We need 20,000 bushes a year to wedge a pulley hub onto a shaft. Measured from the large face and the axis, the hub's cone is 85.7 mm across, 8° included and 44.5 mm long. On an 82.6 mm circle it has a plain blind half hole at 0° and half holes tapped 1/2 BSW at 95° and 265°, all open at that face. Two screws, 12.7 mm across and 25.4 long with 118° points, run in the tapped halves and each push the bush inward with up to 24.5 kN. They must end below the face, and one of them must also jack the bush out. Shafts measure 39.875 to 40.05 mm, with a 12 x 8 key to DIN 6885-1. The drives run indoors in dust, with peaks of 500 Nm. We are an iron foundry, and our saws reach 50 mm deep.

The bore must close by up to 0.2 mm and spring open again, so the ring has a 2.5 mm slit at 180° and a relief slot at 0°. The slot leaves a 5.45 mm hinge behind the thread.

Grey iron, sand cast as a closed ring, suits the foundry and bears the screws: about 570 N/mm² on the floors, against a crushing strength of 840. Its tensile strength is the limit, so the bore is only 40.06 mm, which leaves 0.01 mm on the largest shaft.

Plain pockets at 95° and 265° are 13.5 mm wide, giving the screws 0.4 mm of play each side. They are 24.5 mm deep plus a 118° drill point, which sinks the screws about 2 mm. The half hole at 0° is tapped right through for jacking out.

Keyway and relief slot run straight through for one broaching stroke, as sawing the relief slot through the slit would need 72 mm of reach. The slit is sawn last, while the ring is still stiff.

CAD program (CadQuery, mm):

```python
"""Bush. Stands on its small end, at z = 0, with the keyway on +X; the brief's 0° lies at 55° here."""

import cadquery as cq
from math import cos, radians, sin, tan

BIG_D, LENGTH, HALF_ANGLE = 85.7, 44.5, 4
TAPER = 2 * tan(radians(HALF_ANGLE))
SMALL_D = BIG_D - TAPER * LENGTH
SCREW_CIRCLE = 82.6
CHAMFER = 0.5  # the same at the small end
SHAFT_D = 40
BORE_D = SHAFT_D + 0.06  # held to E7, the tight part of E8, so that the hinge bends less
KEY_W, KEY_DEPTH = 12, 3.3  # right through
KEY_R = BORE_D / 2 + KEY_DEPTH
FLOOR_FILLET = 0.3  # in the keyway (0.25 to 0.4 in DIN 6885-1) and in the relief slot
SLIT_W, SLIT_ANGLE = 2.5, -125
RELIEF_R = 29.5  # as deep from end to end
INCH = 25.4
SCREW_D = INCH / 2
PITCH = INCH / 12
THREAD_ANGLE = 55
ROOT_W = 0.35
POINT_ANGLE = 118
POCKET_D, POCKET_MOUTH, POCKET_DEPTH, POCKET_SPREAD = 13.5, 13.8, 24.5, 85
POCKET_POINT = POCKET_D / 2 / tan(radians(POINT_ANGLE / 2))
POCKETS = [SLIT_ANGLE + side * POCKET_SPREAD for side in (1, -1)]
REMOVAL_ANGLE, REMOVAL_MOUTH, TAP_DRILL = SLIT_ANGLE + 180, 13.2, 10.5
FLANK_PLAY = 0.1  # along the screw
REMOVAL_HOLE = cq.Vector(
    SCREW_CIRCLE / 2 * cos(radians(REMOVAL_ANGLE)),
    SCREW_CIRCLE / 2 * sin(radians(REMOVAL_ANGLE)),
    LENGTH,
)


def thread_turn(root_d, crest_d, root_w):
    """One turn of the BSW groove, rising from z = 0 and reaching a little past the crests."""
    depth, way = (abs(crest_d - root_d) + root_w) / 2, 1 if crest_d > root_d else -1
    root_r, crest_r = root_d / 2, root_d / 2 + way * depth
    crest_w = root_w + 2 * depth * tan(radians(THREAD_ANGLE / 2))
    helix = cq.Workplane(obj=cq.Wire.makeHelix(PITCH, PITCH, SCREW_D / 2))
    return (
        cq.Workplane("XZ")
        .polyline([(crest_r, -crest_w / 2), (root_r, -root_w / 2), (root_r, root_w / 2), (crest_r, crest_w / 2)])
        .close()
        .sweep(helix, isFrenet=True)
    )


groove = thread_turn(SCREW_D, TAP_DRILL, ROOT_W + FLANK_PLAY)

bush = (
    cq.Workplane("XZ")
    .polyline([(BORE_D / 2, 0), (SMALL_D / 2, 0), (BIG_D / 2, LENGTH), (BORE_D / 2, LENGTH)])
    .close()
    .revolve(360, (0, 0), (0, 1))
    .edges("%CIRCLE")
    .chamfer(CHAMFER)
)

pocket = (
    cq.Workplane("XZ", origin=(SCREW_CIRCLE / 2, 0, LENGTH))
    .polyline([
        (0, 0),
        (POCKET_MOUTH / 2, 0),
        (POCKET_D / 2, -(POCKET_MOUTH - POCKET_D) / 2),
        (POCKET_D / 2, -POCKET_DEPTH),
        (0, -POCKET_DEPTH - POCKET_POINT),
    ])
    .close()
    .revolve(360, (0, 0), (0, 1))
)
for angle in POCKETS:
    bush = bush.cut(pocket.rotate((0, 0, 0), (0, 0, 1), angle))

removal_hole = (
    cq.Workplane("XZ", origin=REMOVAL_HOLE.toTuple())
    .polyline([
        (0, 0),
        (REMOVAL_MOUTH / 2, 0),
        (TAP_DRILL / 2, -(REMOVAL_MOUTH - TAP_DRILL) / 2),
        (TAP_DRILL / 2, -LENGTH),
        (0, -LENGTH),
    ])
    .close()
    .revolve(360, (0, 0), (0, 1))
)
bush = bush.cut(removal_hole)
for turn in range(round(LENGTH / PITCH) + 2):
    bush = bush.cut(groove.translate(REMOVAL_HOLE - cq.Vector(0, 0, turn * PITCH)))

keyway = (
    cq.Workplane("XY")
    .box(KEY_R, KEY_W, LENGTH, centered=(False, True, False))
    .edges("|Z and >X")
    .fillet(FLOOR_FILLET)
)
relief = (
    cq.Workplane("XY")
    .box(RELIEF_R, SLIT_W, LENGTH, centered=(False, True, False))
    .edges("|Z and >X")
    .fillet(FLOOR_FILLET)
    .rotate((0, 0, 0), (0, 0, 1), REMOVAL_ANGLE)
)
slit = (
    cq.Workplane("XY")
    .box(BIG_D, SLIT_W, LENGTH, centered=(False, True, False))
    .rotate((0, 0, 0), (0, 0, 1), SLIT_ANGLE)
)

result = bush.cut(keyway).cut(relief).cut(slit)
```
